A monitor wall arm has two level links that swing on upright pivots. This is the link, used in both places.

- Datum: near pivot axis, with z = 0 at the lower bearing face, which sits on a 24 mm washer.
- Near pivot: a 15.95 mm steel pin stands 38 mm up into the link. An M6 × 100 bolt passes down through it. Its head and washers are 9.7 mm high and 12 mm across; its nut seats 39 mm below z = 0.
- Far pivot: 170 mm away, bearing face at z = 60. An equal pin is fixed 33 mm deep. A 10 mm hexagon nut is held 37.5 mm below the face.
- Two 8 mm leads run inside, behind a cover of 144.4 × 15.4 × 2.5 mm with M3 screws 17.5 mm from each pivot.
- Load: 72 N m bending at the near pivot, or 54 N m twist with 18 N m bending.
- Dry rooms; 40,000 a year.

Twist decides the shape. The leads need an opening along the underside, and an open channel twists easily. I therefore put the 16 mm wide duct at the bottom and eight diagonal braces, 2.5 mm thick, between it and the 3.5 mm roof. They tie the two sides together.

At 40,000 a year this suits die casting in A380. The duct, the pockets between the braces and the nut well all draw downward. The side walls are 3 mm at the open edge and about 5 mm at mid-height.

Both pivot bores are cored at 15.2 mm and finished to 16 mm. The near one is finished 39 mm deep, 1 mm past the pin's end. The bolt's seat is sunk 10 mm, which hides the 9.7 mm stack of head and washers. At the far end a tapered well rises to a hexagon that keeps the nut from turning. Powder coat covers all but the fits.

CAD program (CadQuery, mm):

```python
"""Swing link. From the near pivot along x to the far one; the near barrel hangs down, the far one stands up."""

from math import cos, radians, sqrt, tan
import cadquery as cq

DRAFT, CORE_DRAFT, CORNER_R = 2, 1.8, 0.8
BARREL_R, NECK_R, BARREL_H, CROWN_R = 13, 12, 54.5, 7
PIN_D = 16
PIN_IN = 34
BORE_DEPTH, CORE_D, FLOOR = 39, 15.2, 3.5
BOLT_HOLE = 6.6
SEAT_D = 13.2
SEAT_DEPTH = 10
NUT_AF = 10.3
NUT_POCKET = 8
LINK_L, LINK_NECK, LINK_TOP, LINK_H, LINK_MID, LINK_HALF, HEEL_W = 170, 7, 54, 60, 27, 12.9, 21
HOLLOW_W, HOLLOW_X, LINK_ROOF, BRACE_Z, BRACE_T, BRACES, BRACE_END = 16, (12.5, LINK_L - 10.5), 3.5, 24, 2.5, 8, 25
COVER_T = 2.5
COVER_SCREWS = (17.5, LINK_L - 17.5)
COVER_BOSS = 7
COVER_THREAD = 8
NUT_SEAT = PIN_IN + FLOOR  # below the face of a pivot's lower member


def cored(d, depth, draft=CORE_DRAFT, corner=CORNER_R):
    """A tapered core that enters at z = 0 and goes down."""
    core = cq.Workplane("XY").circle(d / 2).extrude(-depth, taper=draft)
    return core.edges("<Z").fillet(corner) if corner else core


def nut_well(depth):
    """A round well that enters at z = 0 and rises to a hexagon for the pivot nut."""
    across_flats = NUT_AF + 2 * NUT_POCKET * tan(radians(DRAFT))
    pocket = (
        cq.Workplane("XY", origin=(0, 0, depth - NUT_POCKET))
        .polygon(6, across_flats / cos(radians(30)))
        .extrude(NUT_POCKET, taper=DRAFT)
    )
    return cored(CORE_D, depth - NUT_POCKET, corner=0).rotate((0, 0, 0), (1, 0, 0), 180).union(pocket)


def bulged(z0, r0, z1, r1, mid, r_mid, crown):
    """Half outline of a barrel or a link: widest at mid, with a rounded top."""
    widest, up = cq.Vector(r_mid, mid, 0), cq.Vector(-0.02, 1, 0)
    side = cq.Edge.makeTangentArc(widest, up, cq.Vector(r1, z1, 0))
    centre, radius = side.arcCenter(), side.radius()
    # The crown's arc touches the flat top and the bulged side
    crown_z = z1 - crown
    crown_x = centre.x + sqrt((radius - crown) ** 2 - (crown_z - centre.y) ** 2)
    shoulder = centre + (cq.Vector(crown_x, crown_z, 0) - centre) * (radius / (radius - crown))
    return (
        cq.Sketch()
        .edge(cq.Edge.makeTangentArc(widest, cq.Vector(-0.02, -1, 0), cq.Vector(r0, z0, 0)))
        .edge(cq.Edge.makeTangentArc(widest, up, shoulder))
        .edge(cq.Edge.makeTangentArc(cq.Vector(crown_x, z1, 0), cq.Vector(1, 0, 0), shoulder))
        .segment((r0, z0), (0, z0))
        .segment((0, z0), (0, z1))
        .segment((0, z1), (crown_x, z1))
        .assemble()
    )


def brace_pockets():
    """Outlines of the pockets between a link's diagonal braces."""
    bay, w, g, r = (LINK_L - 2 * BRACE_END) / BRACES, HOLLOW_W / 2 - 0.5, BRACE_T / sqrt(2), 1.8
    near, far = ([(x, -w), (BRACE_END + bay - g, -w), (BRACE_END - g, w), (x, w)] for x in (HOLLOW_X[0] + 0.5, LINK_L - HOLLOW_X[1] + 1))
    middle = [[(x - bay + g, -s * w), (x + bay - g, -s * w), (x, s * (w - g))][::s] for x, s in ((BRACE_END + i * bay, (-1) ** i) for i in range(1, BRACES))]
    outlines = [near, *middle, [(LINK_L - x, y) for x, y in far[::-1]]]
    return [cq.Sketch().polygon([*points, points[0]]).vertices().fillet(r) for points in outlines]


machined = True

ledge = LINK_NECK + COVER_T

# Cable duct, and above it the braces that carry the link's twist
hollow = (
    cq.Workplane("XY", origin=(sum(HOLLOW_X) / 2, 0, LINK_NECK))
    .placeSketch(cq.Sketch().rect(HOLLOW_X[1] - HOLLOW_X[0], HOLLOW_W).vertices().fillet(2.5))
    .extrude(BRACE_Z - LINK_NECK, taper=1.5)
)
for pocket in brace_pockets():
    hollow = hollow.union(
        cq.Workplane("XY", origin=(0, 0, BRACE_Z))
        .placeSketch(pocket)
        .extrude(LINK_TOP - LINK_ROOF - BRACE_Z, taper=1.5)
    )
hollow = hollow.faces(">Z").edges().fillet(CORNER_R)

# The far barrel's wall, and the bosses for the cover's screws
wall = cq.Workplane("XY", origin=(LINK_L, 0, LINK_NECK)).circle(HOLLOW_X[0]).extrude(LINK_TOP, taper=-1)
bosses = (
    cq.Workplane("XY", origin=(0, 0, ledge))
    .pushPoints([(0, 0), (LINK_L, 0)])
    .slot2D(2 * COVER_SCREWS[0] + COVER_BOSS, COVER_BOSS)
    .extrude(LINK_TOP, taper=-1.2)
)
hollow = hollow.cut(wall).cut(bosses)

link = (
    cq.Workplane("YZ")
    .placeSketch(bulged(LINK_NECK, LINK_HALF - 1.9, LINK_TOP, LINK_HALF - 3.4, LINK_MID, LINK_HALF, CROWN_R + 1))
    .extrude(LINK_L)
    .mirror("XZ", union=True)
)
near_barrel = (
    cq.Workplane("XZ")
    .placeSketch(bulged(0, NECK_R, BARREL_H, NECK_R - 0.7, LINK_MID, BARREL_R, CROWN_R))
    .revolve(360, (0, 0), (0, 1))
)
far_barrel = (
    cq.Workplane("XZ", origin=(LINK_L, 0, 0))
    .placeSketch(bulged(LINK_NECK, NECK_R - 0.7, LINK_H, NECK_R, LINK_MID, BARREL_R, 0.5))
    .revolve(360, (0, 0), (0, 1))
)
# Square heel between the near barrel's neck and the link
heel_l = HOLLOW_X[0] - 0.2
heel = (
    cq.Workplane("XY", origin=(heel_l / 2, 0, LINK_NECK))
    .placeSketch(cq.Sketch().rect(heel_l, HEEL_W).vertices().fillet(1.5))
    .extrude(-LINK_NECK, taper=DRAFT)
)
link = link.union(near_barrel).union(far_barrel).union(heel).cut(hollow)

link = (
    link.cut(cored(CORE_D, BARREL_H - SEAT_DEPTH - FLOOR).rotate((0, 0, 0), (1, 0, 0), 180))
    .cut(cored(SEAT_D, SEAT_DEPTH, DRAFT, 0).translate((0, 0, BARREL_H)))
    .cut(nut_well(LINK_H - NUT_SEAT - LINK_NECK).translate((LINK_L, 0, LINK_NECK)))
    .cut(cored(CORE_D, PIN_IN).translate((LINK_L, 0, LINK_H)))
)
if machined:
    link = (
        link.cut(cq.Workplane("XY", origin=(LINK_L, 0, LINK_H)).circle(PIN_D / 2).extrude(-PIN_IN))
        .cut(cq.Workplane("XY").circle(PIN_D / 2).extrude(BORE_DEPTH))
        .cut(cq.Workplane("XY").pushPoints([(0, 0), (LINK_L, 0)]).circle(BOLT_HOLE / 2).extrude(LINK_H))
        .cut(
            cq.Workplane("XY", origin=(0, 0, ledge))
            .pushPoints([(x, 0) for x in COVER_SCREWS])
            .circle(1.5)  # M3
            .extrude(COVER_THREAD)
        )
    )

result = link
```
